Inside a toy robot's back, one piece must hold down the speaker and the slide switch, and seat the upper ends of two leaf springs. x is to the figure's left from its centre, y backward, z up from the floor, in mm.

- Two posts for 2.3 mm screws, at x ±16.6, z 99.2, end at y 19.1.
- The speaker's back is at y 20.5, centred on x 0, z 95, with a foam pad 12 across and 2 thick. Squeeze the pad to 1.4. Solder tabs reach up to z 86.7; keep clear.
- The switch body covers x 13.2 to 27.2 and z 102.7 to 108.7, and ends at y 19.12. Its pins stand forward along z 105.7.
- The springs are 4.1 wide, centred on x ±2.75. They rise to z 102.5 with their backs at y 10.7, press backward with a few newtons and slide lengthwise. They are laid in from the front.
- 100,000 a year.

Everything here is pressed backward toward the shell, so a single flat strap on the two posts can hold it all. It is moulded in ABS and draws along y without slides.

The plate is 2.4 mm thick with its back at y 19.1, which leaves the pad 1.4 mm. A rib 1.1 mm wide stands 1.6 mm above it between the screws, and stiffens the span that the pad pushes on. The lower edge stops at z 88.5, above the speaker's solder tabs.

A finger on the left reaches up to z 103.9. It overlaps the switch by 1.2 mm and stays well below the pins.

A block 12.5 mm wide rises forward from the middle to the springs. Its two pockets have their floors at y 10.7 and are open to the front and below, so the springs drop in at assembly. Each is 4.3 mm wide, and leaves about 0.6 mm above the spring's end for it to slide as it bends.

The part in CadQuery (millimetres):

```python
"""Speaker strap."""

import math
import cadquery as cq

RIB_DRAFT = 0.8
RIB_SLOPE = math.tan(math.radians(RIB_DRAFT))
SMALL_CLEAR_R = 1.3
LUG = 2.4
FLANGE_T = 1.8
WHEEL_T = 4
WHEEL_GAP = 0.1
HIP_WHEEL = (24, 8.5, 1.2, 34)
HIP_LEAF = (7.8, 31.5, 1.9)
LEAF_W = 4.1
LEAF_END = 2
NOSE_H = 1.4
NOSE_R = 0.5
PRELOAD = 0.5
HIP_NOSE_RIDE = 0.2
PELVIS_X = 7
HIP_Z = 69.5
HIP_X = 12.3
SPEAKER_Z = 95
SPEAKER_T = 5
SPEAKER_Y = 25.5
PAD_R = 6
PAD_SQUEEZED = 1.4
STRAP_Y, STRAP_SCREW = SPEAKER_Y - SPEAKER_T - PAD_SQUEEZED, (16.6, 99.2)
SWITCH_X = 20.2
SWITCH_Z = 105.7
HIP_BEARING = HIP_X - PELVIS_X
THRUST = 0.35  # between a flange and its wall


def rib(x, z, width, height, tip, root):
    """A block along y, of that size at its tip and thicker toward its root."""
    more = 2 * RIB_SLOPE * abs(root - tip)
    return (
        cq.Workplane("XZ", origin=(x, tip, z))
        .rect(width, height)
        .workplane(offset=tip - root)
        .rect(width + more, height + more)
        .loft(ruled=True)
    )


def wheel_seat(bearing):
    """How far the middle of a click wheel lies inside the bearing face."""
    return bearing + THRUST + FLANGE_T + WHEEL_GAP + WHEEL_T / 2


def nose_setback(half_angle):
    """How far a leaf's round nose lies from the apex of a V that touches it."""
    return NOSE_R * (1 / math.sin(math.radians(half_angle)) - 1)


def notch_radius(wheel):
    """How far from a wheel's axis the leaf's nose rests in a notch."""
    _, radius, depth, half_angle = wheel
    return radius - depth + nose_setback(half_angle)


def leaf_back(wheel, leaf):
    """How far from a wheel's axis the back of its leaf lies."""
    return notch_radius(wheel) - PRELOAD + NOSE_H + leaf[-1]


def hip_leaf_back():
    return leaf_back(HIP_WHEEL, HIP_LEAF) + HIP_NOSE_RIDE


def hip_leaf_seat(root):
    """The block that takes the upper ends of both hip leaves, and its pockets.
    The hip leaves are the two leaf springs."""
    back, x, edge = hip_leaf_back(), HIP_X - wheel_seat(HIP_BEARING), HIP_Z + HIP_LEAF[1]
    pockets = [rib(side * x, edge, LEAF_W + 0.2, 2 * LEAF_END + 0.2, back, back - 3) for side in (1, -1)]
    return rib(0, edge + 1.7, 2 * x + LEAF_W + 2.9, 3.4, back - 2.4, root), pockets


def make_speaker_strap():
    """It presses the speaker's pad, with a finger keeps the switch in its pocket, and seats the upper ends of the hip leaves."""
    x, z = STRAP_SCREW
    seat, pockets = hip_leaf_seat(STRAP_Y - 0.5)
    top = seat.val().BoundingBox().zmax + 0.8
    corners = [
        (-x - 3, z - 2.7), (-7, SPEAKER_Z - PAD_R - 0.5), (7, SPEAKER_Z - PAD_R - 0.5), (x + 3, z - 2.7), (SWITCH_X + 3, z + 1),
        (SWITCH_X + 3, SWITCH_Z - 1.8), (x - 4, SWITCH_Z - 1.8), (8, top), (-8, top), (4 - x, z + 3), (-x - 3, z + 3),
    ]
    outline = (
        cq.Sketch()
        .polygon(corners + corners[:1])
        .vertices()
        .fillet(1.4)
        .reset()
        .push([(x, z), (-x, z)])
        .circle(SMALL_CLEAR_R, mode="s")
        .reset()
    )
    strap = (
        cq.Workplane("XZ", origin=(0, STRAP_Y, 0))
        .placeSketch(outline)
        .extrude(LUG)
        .union(rib(0, SPEAKER_Z + 2.5, 2 * x - 8, 1.1, STRAP_Y - LUG - 1.6, STRAP_Y - 0.5))
        .union(seat)
    )
    for pocket in pockets:
        strap = strap.cut(pocket)
    return strap


result = make_speaker_strap()
```
